- Holds a roller-screw nut against a press ram, stops both from turning, and shows their position to two switches.
- Datum: screw axis.
- Nut: 53 × 78, two 8 mm dimples opposite each other at mid length. Ram: 40, with a rear flange 53 × 8 that the nut pushes on directly. A ring threaded M56 × 1.5, 12 long, closes the stack.
- Fixed keys, left and right: 12 wide, tips 31 from the axis.
- Housing bore 72. Travel 100.
- Switches above and below, 21.5 to opposite sides (seen from the rear, the upper to the left, the lower to the right), 153 ahead of the carrier's rear end at the start of travel, faces 26.7 from the axis, range 2. The lower comes on just after the stroke starts, the upper 5 past its working end.
- Load: 107 N m; the 54 kN thrust bypasses it. It pulls the ram back.
- Nut and keys need grease from outside, through a plug hole in the housing: 15° to the right of the top, seen from the rear, and 132 ahead of the carrier's rear end at the start of travel. A grease groove 4 wide runs round the nut, 55 from its rear end.
- 100 a year.

Because the nut pushes straight on the ram's flange, this is a sleeve that carries torque and the return pull. I turn it from 42CrMo4, 70 × 140, which runs 1 mm clear in the housing. All bores and the M56 thread come in one chucking, so ram and nut share an axis. The last 42 mm centre the ram at 40.

Two M8 set screws reach into the nut's dimples. At 26 mm radius each carries 107 ÷ (2 × 0.026) = 2.1 kN.

The key grooves are 12.2 wide, with floors 0.5 clear of the keys' tips. Beside them run two flats, 25.5 from the axis, 1.2 from the switches. The upper flat is cut 2.5 deeper over its front part, so that switch stays off until 5 past the stroke's working end; the wall there is down to 1.8 mm.

A nipple hole leads to the nut, and two 1.5 mm holes let grease on into the key grooves.

The part in FreeCAD (millimetres):

```python
"""Nut carrier. z runs along the screw axis, from the carrier's rear end forward; -x is up, and y is left, seen from the rear.

Names in _X are places along that axis in the whole machine. Strokes count from CARRIER_X, which is 9 into the travel.
"""

import math
import FreeCAD as App
import Part
from FreeCAD import Vector

SIDES = (-1, 1)
FINE = 1.5  # pitch of all large fine threads
NIPPLE = (6, 5.5)
NIPPLE_SEAT = (9, 2.5)


def span(size):
    return (-size / 2, size / 2)


def inward(side):
    return Vector(0, -side, 0)


def radial(way, radius, origin=Vector(0, 0, 0)):
    """The place at a radius from which a hole goes inward along `way`."""
    return origin - way * radius


def nipple_holes(way, radius, wall, origin):
    seat, sunk = NIPPLE_SEAT
    return [(seat, sunk, way, radial(way, radius, origin)),
            (NIPPLE[0], wall - sunk + 0.5, way, radial(way, radius - sunk, origin))]


DIE_SEAT_X = 378
GREASE_X = -177
GREASE_LEAN = 15
RAM_D = 40
GUIDE_W = 12
GUIDE_TIP = 31
SWITCH_X = -156
SWITCH_TRACK = (25.5, 16.5)
NUT_D = 53
NUT_L = 78
CARRIER_X, CARRIER_L, CARRIER_D, RING_THREAD, RING_L = -300, 140, 70, 56, 12
RAM_FLANGE = 8
RAM_NOSE_X = 124
STEM_DRILLED = 28 + 3 * FINE  # depth of the drilled hole: three pitches past a blind thread
CARRIER_FLOOR, CARRIER_GROOVE = RING_L + NUT_L + RAM_FLANGE, (GUIDE_W + 0.2, GUIDE_TIP - 0.5)
CARRIER_OUT = [(CARRIER_D, 0, 1), (CARRIER_D, CARRIER_L, 1)]
CARRIER_IN = [(RING_THREAD, 0), (RING_THREAD, 10), (RING_THREAD + 0.4, 10), (RING_THREAD + 0.4, 13), (NUT_D, 13, 0.7), (NUT_D, CARRIER_FLOOR),
              (RAM_D, CARRIER_FLOOR, 1), (RAM_D, CARRIER_L)]
# Holes are (diameter, depth, the way that the tool goes, mouth)
CARRIER_HOLES = [(8, (CARRIER_D - NUT_D) / 2 + 1, Vector(-s, 0, 0), Vector(s * CARRIER_D / 2, 0, RING_L + NUT_L / 2)) for s in SIDES]
GREASE_STROKE = 56
GREASE_Z = GREASE_X - CARRIER_X - GREASE_STROKE
GREASE_WAY = Vector(math.cos(math.radians(GREASE_LEAN)), math.sin(math.radians(GREASE_LEAN)), 0)
CARRIER_NIPPLE = nipple_holes(GREASE_WAY, CARRIER_D / 2, (CARRIER_D - NUT_D) / 2, Vector(0, 0, GREASE_Z))
KEY_FEEDS = [(1.5, CARRIER_GROOVE[1] - NUT_D / 2 + 0.1, inward(s), Vector(0, s * CARRIER_GROOVE[1], GREASE_Z)) for s in SIDES]
DISC_T = 12
DISC_X = RAM_NOSE_X - STEM_DRILLED
PUNCH_X = DISC_X + DISC_T
PUNCH_L = 137
DIE_L = 45
BACKING_T = 2
DIE_DEPTH = 1.2
BOTTOM = 0.6
DIE_X = DIE_SEAT_X - BACKING_T
CLOSED = round(DIE_X - DIE_L + DIE_DEPTH - BOTTOM - PUNCH_X - PUNCH_L, 1)  # under load the screw runs 1.5 further, by which frame and drive spring
END_TRACK, TRACK_RELIEF = round(SWITCH_X - CARRIER_X - CLOSED - 5), 23
END_RADIUS = 5


def block(xs, ys, zs):
    size = [abs(b - a) for a, b in (xs, ys, zs)]
    return Part.makeBox(*size, Vector(min(xs), min(ys), min(zs)))


def turned(outside, inside):
    """A round piece from its outside and bore as (diameter, z), with the chamfers of (diameter, z, chamfer) worked out."""
    loop = outside + inside[::-1]
    corners = [Vector(0, p[0] / 2, p[1]) for p in loop]
    points = []
    for k, here in enumerate(corners):
        if len(loop[k]) == 3:
            for other in (corners[k - 1], corners[(k + 1) % len(corners)]):
                points.append(here + (other - here).normalize() * loop[k][2])
        else:
            points.append(here)
    face = Part.Face(Part.makePolygon(points + points[:1]))
    return face.revolve(Vector(0, 0, 0), Vector(0, 0, 1), 360)


def end_relief():
    """The relief at the end of the switch track, with its inner corner rounded."""
    y, r = SWITCH_TRACK[1], END_RADIUS
    right, left = -TRACK_RELIEF, -CARRIER_D / 2
    low, high = END_TRACK, CARRIER_L + 10
    a, b = Vector(right - r, y, low), Vector(right, y, low + r)
    middle = Vector(right - r + r * math.sqrt(0.5), y, low + r - r * math.sqrt(0.5))
    c, d, e = Vector(right, y, high), Vector(left, y, high), Vector(left, y, low)
    wire = Part.Wire([Part.Arc(a, middle, b).toShape(),
                      Part.makeLine(b, c),
                      Part.makeLine(c, d),
                      Part.makeLine(d, e),
                      Part.makeLine(e, a)])
    return Part.Face(wire).extrude(Vector(0, CARRIER_D - y, 0))


carrier = turned(CARRIER_OUT, CARRIER_IN)
for side in SIDES:
    carrier = carrier.cut(block(span(CARRIER_GROOVE[0]), (side * CARRIER_GROOVE[1], side * CARRIER_D), (0, CARRIER_L)))
    carrier = carrier.cut(block((-side * SWITCH_TRACK[0], -side * CARRIER_D), (side * SWITCH_TRACK[1], side * CARRIER_D), (0, CARRIER_L)))
carrier = carrier.cut(end_relief())
for d, depth, along, mouth in CARRIER_HOLES + CARRIER_NIPPLE + KEY_FEEDS:
    carrier = carrier.cut(Part.makeCylinder(d / 2, depth, mouth, along))

result = carrier.removeSplitter()
Part.show(result)
```
